Water for a toy robot's mist is poured in through this neck, which joins the outside of the chest to a small tank inside and is pushed in from outside once the tank is in place. Its axis leans 20° forward from upright and meets the chest's sloping face squarely; from that point, the chest, 1.4 mm thick, has an upright hole 11.5 mm across, centred 0.25 mm further back, and the tank's flat roof lies 6.55 mm lower, is 2.4 mm thick and has an 11.3 mm hole along the neck's axis. Chest and tank are both ABS, overflow must stay outside the chest, a soft plug made to suit the neck is thumbed in and pulled out by a child, and 100,000 necks are needed a year.

Both joints have to be watertight and permanent, so I mould the neck in ABS like its neighbours and fix it with solvent cement. The outside tapers from 11.42 mm under the flange to about 11.2 at the tip. It slips through the chest and becomes snug in the tank's hole as it goes home.

The roof crosses the neck at a slant, so its underside is 11.6 mm down the axis on the far side. A length of 11.5 mm therefore takes the neck through practically the whole roof all round. The last 0.5 mm is a lead-in, which leaves nearly 2 mm to cement on the far side.

The upright hole shows as an oval 12.2 mm long on the sloping chest. A 14.4 mm flange covers it with 0.8 mm to cement on at the upper edge, where it is narrowest, and sends overflow down the outside. An 8.6 mm bore leaves a wall of 1.4 mm under the flange and about 1.15 near the tip, and a fair opening for pouring. It widens slightly inward for the mould, and its mouth is chamfered to lead in the plug.

The part in build123d (millimetres):

```python
"""Filler neck. It goes in from outside and is cemented in chest and tank. Its flange, on z = 0, shuts the chest, so that what overflows runs down outside."""

import math
from build123d import *

RIB_DRAFT = 0.6


def wire(points, z=0.0):
    """A closed outline of lines, rounded where a corner has a radius."""
    spots, corners = [Vector(p[0], p[1], z) for p in points], []
    for before, p, after, given in zip(spots[-1:] + spots, spots, spots[1:] + spots[:1], points):
        if len(given) < 3:
            corners.append([p])
            continue
        a, b, r = (before - p).normalized(), (after - p).normalized(), given[2]
        half = math.acos(a.dot(b)) / 2
        corners.append([p + a * (r / math.tan(half)), p + (a + b).normalized() * (r / math.sin(half) - r), p + b * (r / math.tan(half))])
    edges = []
    for corner, following in zip(corners, corners[1:] + corners[:1]):
        edges += [Edge.make_three_point_arc(*corner)] if len(corner) > 1 else []
        edges.append(Edge.make_line(corner[-1], following[0]))
    return Wire(edges)


def taper(length):
    return abs(length) * math.tan(math.radians(RIB_DRAFT))


def turned(profile, x=0.0, y=0.0, z=0.0):
    """A profile (radius, z) revolved about an upright axis."""
    return Pos(x, y, z) * Solid.revolve(Plane.XZ * Face(wire(profile)), 360, Axis.Z)


FILLER_D, FILLER_L, FILLER_BORE, FILLER_FLANGE, FILLER_RISE = 11.42, 11.5, 8.6, 14.4, 1.8  # only the flange is in view

r, inside = FILLER_D / 2, FILLER_BORE / 2
tip = r - taper(FILLER_L)
with BuildPart() as neck:
    add(turned([(inside + 0.5, FILLER_RISE), (FILLER_FLANGE / 2 - 0.05, FILLER_RISE, 0.5), (FILLER_FLANGE / 2, 0), (r, 0), (tip, 0.5 - FILLER_L), (tip - 0.3, -FILLER_L),
                (inside + taper(FILLER_L + FILLER_RISE), -FILLER_L), (inside, FILLER_RISE - 0.5)]))

result = neck.part
```
